A battery bay in the deck of a 5 t cart needs a flush lid that carries the same load as the deck around it. Origin at the cart's middle, x across, y along.

- Opening: 1080 x 450 mm, corner radius 20, centred at (0, 200), in 16 mm plate.
- The bearing under the opening's edge is 25 mm wide all round, level with the deck's underside.
- Two ribs also support the lid at x = ±431.5. Each is notched 80 mm wide and 22 mm deep at y = 200.
- Three bars, 20 mm thick, will be welded underneath at x = -225, 0 and 225.
- A foam strip, 8 wide and 6 high, must seal all round, squeezed to 4 mm, while the load passes steel on steel.
- Load: 49 kN on a 100 x 100 mm foot.
- Lifted by crane with two M12 eye bolts. 100 a year.

To lie flush, the lid is laser-cut from 16 mm S235 like the deck. Between two bars the clear width is 205 mm, and a clamped strip sees about F/t² = 49,000 / 256 = 191 MPa, under the yield of 235.

It measures 1077 x 447 mm, which leaves a gap of 1.5 mm all round and 23.5 mm of overlap on the bearing.

The seal lies in a milled groove underneath, 10 wide and 4 deep. The strip has room to spread, and the steel on both sides of it seats fully. The groove runs 6 to 16 mm in from the edge, so the 12 mm left above it is always over the bearing.

The M12 threads go right through the plate at (±431.5, 200). They stand over the ribs' notches, so a long eye bolt does not strike a rib. The outer edges are ground to 0.5 mm.

The model, in build123d:

```python
"""Hatch."""

from build123d import *

DECK_T = 16  # for a load that stands on a small foot
PLATE = 15
EDGE_BREAK = 0.5  # on the cut edges that a hand can meet; small pieces are tumbled instead
SPLIT_X = -340
CASE_PAD = 74
BAY = 400
DRIVE_PAD_T = 10
RIB_X = CASE_PAD + DRIVE_PAD_T + PLATE / 2 - SPLIT_X
HATCH_W, HATCH_LEDGE, HATCH_GAP, HATCH_R = 1080, 25, 1.5, 20  # the hatch lies flush in the deck, on two cross beams, two ledges and the bay ribs
HATCH_EYES = [(-RIB_X, BAY / 2), (RIB_X, BAY / 2)]  # M12, for the crane's eye bolts, and shut by flush screws in service
SEAL_INSET = HATCH_LEDGE / 2
SEAL_GROOVE_W = 10
PACKED_T = 4


def cut_edges(piece):
    """The edges that laser or saw leaves round a piece's lowest and highest face."""
    faces = piece.faces().filter_by(Axis.Z).sort_by(Axis.Z)
    return faces[0].edges() + faces[-1].edges()


def hatch_outline(inset):
    """Length, width and corner radius of the line that runs so far inside the deck's opening."""
    return HATCH_W - 2 * inset, BAY + 2 * (HATCH_LEDGE - inset), HATCH_R - inset


def seal_band(width):
    with BuildSketch() as band, Locations((0, BAY / 2)):
        RectangleRounded(*hatch_outline(SEAL_INSET - width / 2))
        RectangleRounded(*hatch_outline(SEAL_INSET + width / 2), mode=Mode.SUBTRACT)
    return band.sketch


def hatch_blank():
    with BuildPart() as blank:
        with BuildSketch(), Locations((0, BAY / 2)):
            RectangleRounded(*hatch_outline(HATCH_GAP))
        extrude(amount=DECK_T)
        chamfer(cut_edges(blank), EDGE_BREAK)
        with Locations(*HATCH_EYES):
            Hole(12 / 2)  # M12
    return blank.part


with BuildPart() as hatch:
    add(hatch_blank())
    extrude(seal_band(SEAL_GROOVE_W), amount=PACKED_T, mode=Mode.SUBTRACT)

result = hatch.part
```
